Two air lines reach a robot at the back of its base. This part is where the shop's hoses end and the robot's own hoses begin.

- It mounts on the flat roof of a connector box, about 130 mm wide at its rear edge. Two M5 threads lie 30 mm to each side of the middle and 34 mm in front of that edge.
- It holds two bulkhead unions for 10 mm hose: M18 × 1 thread, 22 mm hexagon and nut. They point sideways, so that the shop's hoses come in from the side.
- The robot's hoses then turn and must leave straight backward, gripped together behind the box by a saddle clip with two M4 screws 34 mm apart.
- A hand may pull on a hose with 100 N in any direction.
- Dusty workshop; 1,000 a year.

I need an upright wall for the unions and a flat shelf for the saddle, which is one bend in one sheet. I laser-cut 3 mm mild steel, fold it once to 90°, tap it and paint it.

The foot is 110 × 96 mm and reaches 34 mm past the box's rear, so the saddle grips the hoses clear behind it. Its M4 threads are cut straight into the sheet.

The upright stands 39 mm high. Its two 18.5 mm holes are 28 mm apart, because a 22 mm nut is 25.4 mm over its corners. They sit 25 mm up, which keeps the nuts off the bend. The foot is loaded most when a hose is pulled up at the saddle, 60 mm behind the screws: 6,000 / (99 × 3² / 6) = 40 MPa, which mild steel takes easily. Outer corners are rounded to 8 mm for hands and hoses.

CAD program (build123d, mm):

```python
"""Air bracket. Its foot lies on the box's roof at z = 0 and ends at x = 0, where the bend to the upright begins.
+Y points to the robot's front. The box's middle is at x = -64, and its rear edge at y = -14."""

from collections import namedtuple
from build123d import *

STOCK = 2
PITCH = {3: 0.5, 4: 0.7, 5: 0.8, 6: 1, 8: 1.25, 12: 1.75}
CLEAR = {3: 3.4, 4: 4.5, 5: 5.5, 6: 6.6, 8: 9, 12: 14}
DECK_Z, DECK = 194, 12
ROOF_Z = 193
Bracket = namedtuple("Bracket", "width foot leg angle")
AIR_BRACKET, TURRET_BRACKET, BRACKET_T, BRACKET_CORNER = Bracket(96, 110, 33, 90), Bracket(46, 29, 30, 45), 3, 8
AIR_BEND = (-64, 198)
WAYS = {"+X": (1, 0, 0), "-X": (-1, 0, 0), "+Y": (0, 1, 0), "-Y": (0, -1, 0), "+Z": (0, 0, 1), "-Z": (0, 0, -1)}
DOWN = (Align.CENTER, Align.CENTER, Align.MAX)


def facing(way, x=0, y=0, z=0):
    """The plane through a point that looks the given way."""
    return Plane((x, y, z), x_dir=(0, 1, 0) if "X" in way else (1, 0, 0), z_dir=WAYS[way])


def both_sides(points):
    return [*points, *[(-x, *rest) for x, *rest in reversed(points)]]


Holes = namedtuple("Holes", "plane spots d depth pitch drilled", defaults=(0, 0))
CENTRE = [(0, 0)]


def tapped(plane, spots, d, depth, through=False, pitch=None, flat=False):
    pitch = pitch or PITCH[d]
    return Holes(plane, spots, d, depth + 2 * pitch * through, pitch, depth + (4 if through else 1.6 if flat else 2.5) * pitch)


def clearance(plane, spots, screw, depth):
    return Holes(plane, spots, CLEAR[screw], depth + 1)


EARTH_TAP = tapped(facing("-Z", -20, 156, DECK_Z - DECK - STOCK), CENTRE, 4, 8)
ROOF_TAPS = tapped(facing("+Z", *AIR_BEND, ROOF_Z).rotated((0, 0, 180)), [(-34, 20), (-94, 20)], 5, ROOF_Z - EARTH_TAP.plane.origin.Z, True)


def outline(points, radius=0, plane=Plane.XY):
    """A closed outline; a third number on a point is that corner's own radius."""
    with BuildSketch() as sketch:
        area = sum(a[0] * b[1] - b[0] * a[1] for a, b in zip(points, [*points[1:], points[0]]))
        Polygon(*[p[:2] for p in (points if area > 0 else points[::-1])], align=None)
        for p in points:
            if r := p[2] if len(p) > 2 else radius:
                fillet(sketch.vertices().sort_by_distance((*p[:2], 0))[0], r)
    return plane * sketch.sketch.face()


def drill(*patterns):
    for holes in patterns:
        with Locations(holes.plane), Locations(*holes.spots):
            Cylinder(holes.d / 2, holes.depth, align=DOWN, mode=Mode.SUBTRACT)
            if holes.pitch:
                Cylinder((holes.d - holes.pitch) / 2, holes.drilled, align=DOWN, mode=Mode.SUBTRACT)


def leg_plane(sizes):
    """The leg's outer face, with z into the sheet."""
    return Plane(Pos(0, 0, 2 * BRACKET_T) * Rot(0, -sizes.angle, 0) * Pos(0, 0, -2 * BRACKET_T))


BRACKET_FACE, HOSE_SADDLE_SPOTS = facing("+Z", z=BRACKET_T), [(-17, 0), (17, 0)]
AIR_BRACKET_HOLES = clearance(BRACKET_FACE, ROOF_TAPS.spots, 5, BRACKET_T)
UNION_HOLES = Holes(leg_plane(AIR_BRACKET).offset(BRACKET_T), [(19, 6), (19, 34)], 18.5, BRACKET_T)
AIR_SADDLE_TAPS, TURRET_SADDLE_TAPS = (tapped(plane, HOSE_SADDLE_SPOTS, 4, BRACKET_T, True)
                                       for plane in (facing("+Z", -82, -40, BRACKET_T), Plane(leg_plane(TURRET_BRACKET).location * Pos(19, 0) * Rot(180, 0, 90))))


def bracket(sizes, *holes):
    half = sizes.width / 2
    with BuildPart() as sheet:
        for plane, end in ((Plane.XY, -sizes.foot), (leg_plane(sizes), sizes.leg)):
            extrude(outline([(0, -half), (end, -half, BRACKET_CORNER), (end, half, BRACKET_CORNER), (0, half)], plane=plane), BRACKET_T)
        revolve(outline(both_sides([(half, 0), (half, BRACKET_T)]), plane=facing("+X")), Axis((0, 0, 2 * BRACKET_T), WAYS["-Y"]), sizes.angle)
        drill(*holes)
    return sheet.part


result = bracket(AIR_BRACKET, AIR_BRACKET_HOLES, UNION_HOLES, AIR_SADDLE_TAPS)
```
